- Job: extends a servo motor's main shaft rearwards to carry the rear bearing, the brake hub and the encoder.
- Datum: the joint with the main shaft, z = 0, positive towards the front.
- Main shaft: a 26 H6 socket, 42 deep and vented, for a shrink fit.
- Last rotor sleeve: bore 40, shrunk on, back to z −26.2. Balance ring: bore 40, to z −29.7.
- Rear bearing: bore 25, z −32 to −47, inner ring 33.6 outside.
- Brake hub: bore 22, z −48 to −66, shrunk on, with a 6 x 6 x 16 key set 3.5 deep.
- Encoder: taper 1:10, 9.25 at its mouth, mouth at z −70.5, 11.5 deep; M5 centre screw.
- Loads: 47 N m from the brake; 340 N on the bearing.
- 3000 rpm; the encoder must run true. 3,000 a year.

The encoder reads any wobble of this piece as an error, so the seats behind the joint are ground after it is shrunk into the main shaft. It is turned from C45 bar, 110.5 mm long.

The plug is 26.04 mm across and 40 mm long. Worst tolerances leave about 0.022 mm of interference, which still carries some 250 N m, five times the brake's torque.

Behind the joint the diameters fall in steps, 40, 31, 25 and 22 mm, so every ring slides on from the rear. The 31 mm step is the bearing's shoulder and stays inside its 33.6 mm inner ring.

The hub's seat is the weakest section. With the keyway cut, an 18.5 mm core sees 47 N m as 38 MPa. The keyway is closed at both ends, so the key can't wander. The encoder's taper and M5 thread lie in the tail's end, with about 3 mm of steel left under the keyway.

CAD program (CadQuery, mm):

```python
"""Tail shaft. Carries the rear bearing, the brake hub and the encoder; z = 0 meets the end of the shaft. Its seats are ground once it is shrunk in."""

from math import radians, tan
import cadquery as cq

LEAD = 0.5  # lead-in chamfer
ROOT = 0.5  # radius at turned shoulders
SHRINK, PLUG_FIT, HUB_FIT = 0.06, 0.04, 0.04  # on the ground seat for turned sleeves; on the tail's plug, whose socket is ground too; under the brake hub, near the middle of s6
BEARING_FIT = 0.006  # on bearing journals, near the middle of k5
PITCH = {3: 0.5, 4: 0.7, 5: 0.8, 6: 1.0, 12: 1.75}
STACK = 203.2
STACK_X = -39
STACK_END_X = STACK_X - STACK
REAR_BEARING = (25, 52, 15, 33.6)
REAR_BEARING_X = -248
SEAT_D = 40
TAIL_X, TAIL_PLUG = -216, (26, 40)  # the lathe takes 300, so the tail is a second piece, shrunk in under the last rotor sleeve
TAIL_SHOULDER_D, TAIL_END_X = 31, -286.5
TAPER_D, TAPER_L, TAPER, TAPER_THREAD_L = 9.25, 11.5, 1 / 10, 22  # encoder socket
BALANCE_T = 3.5
HUB_KEY = (6, 6, 16)
HUB_KEY_DEPTH = 3.5
HUB_BORE = 22
HUB_SEAT_L = 18
HUB_X = REAR_BEARING_X - REAR_BEARING[2] - 1


def turned(points):
    """Half a section, as radius and z, revolved about Z."""
    return cq.Workplane("XZ").polyline(points).close().revolve(360, (0, 0, 0), (0, 1, 0))


def blind_hole(d, depth):
    """A tapped hole from z = 0 down: the thread at its major diameter, then the tap drill and its point."""
    core, drilled = (d - PITCH[d]) / 2, depth + 2 * PITCH[d]
    return turned([(0, 0), (d / 2, 0), (d / 2, -depth), (core, -depth), (core, -drilled), (0, -drilled - core * tan(radians(20)))])


SEAT_R = (SEAT_D + SHRINK) / 2
PLUG_R, REAR_JOURNAL_R, HUB_SEAT_R = (TAIL_PLUG[0] + PLUG_FIT) / 2, (REAR_BEARING[0] + BEARING_FIT) / 2, (HUB_BORE + HUB_FIT) / 2
TAIL_SEAT_END, TAIL_JOURNAL, TAIL_HUB, TAIL_END = (x - TAIL_X for x in (STACK_END_X - BALANCE_T - LEAD, REAR_BEARING_X, HUB_X, TAIL_END_X))
TAIL_FRONT = [(PLUG_R - LEAD, TAIL_PLUG[1]), (PLUG_R, TAIL_PLUG[1] - 2 * LEAD), (PLUG_R, 0), (SEAT_R - LEAD, 0), (SEAT_R, -LEAD)]
TAIL_REAR = [
    (HUB_SEAT_R - LEAD, TAIL_END), (HUB_SEAT_R, TAIL_END + LEAD), (HUB_SEAT_R, TAIL_HUB), (REAR_JOURNAL_R - 0.3, TAIL_HUB), (REAR_JOURNAL_R, TAIL_HUB + 0.3),
    (REAR_JOURNAL_R, TAIL_JOURNAL), (TAIL_SHOULDER_D / 2, TAIL_JOURNAL), (TAIL_SHOULDER_D / 2, TAIL_SEAT_END), (SEAT_R - LEAD, TAIL_SEAT_END), (SEAT_R, TAIL_SEAT_END + LEAD)]
TAIL_TAPER = [(TAPER_D / 2 + 0.3, TAIL_END), (TAPER_D / 2 - 0.3 * TAPER / 2, TAIL_END + 0.3), ((TAPER_D - TAPER_L * TAPER) / 2, TAIL_END + TAPER_L)]
TAIL_ROOTS = [(PLUG_R, 0), (HUB_SEAT_R, TAIL_HUB), (REAR_JOURNAL_R, TAIL_JOURNAL), (TAIL_SHOULDER_D / 2, TAIL_SEAT_END)]  # shoulders, as radius and z

shaft = (
    turned([(0, TAIL_PLUG[1]), *TAIL_FRONT, *TAIL_REAR[::-1], *TAIL_TAPER, (0, TAIL_TAPER[-1][1])])
    .edges("%CIRCLE")
    .filter(lambda e: any(abs(e.radius() - r) < 1e-3 and abs(e.Center().z - z) < 1e-3 for r, z in TAIL_ROOTS))
    .fillet(ROOT)
)
keyway = (
    cq.Workplane("ZX")
    .workplane(offset=HUB_BORE / 2 - HUB_KEY_DEPTH)
    .center(TAIL_HUB - HUB_SEAT_L / 2, 0)
    .slot2D(HUB_KEY[2], HUB_KEY[0])
    .extrude(HUB_KEY[1])
)
thread = blind_hole(5, TAPER_THREAD_L).rotate((0, 0, 0), (1, 0, 0), 180).translate((0, 0, TAIL_END))

result = shaft.cut(keyway).cut(thread)
```
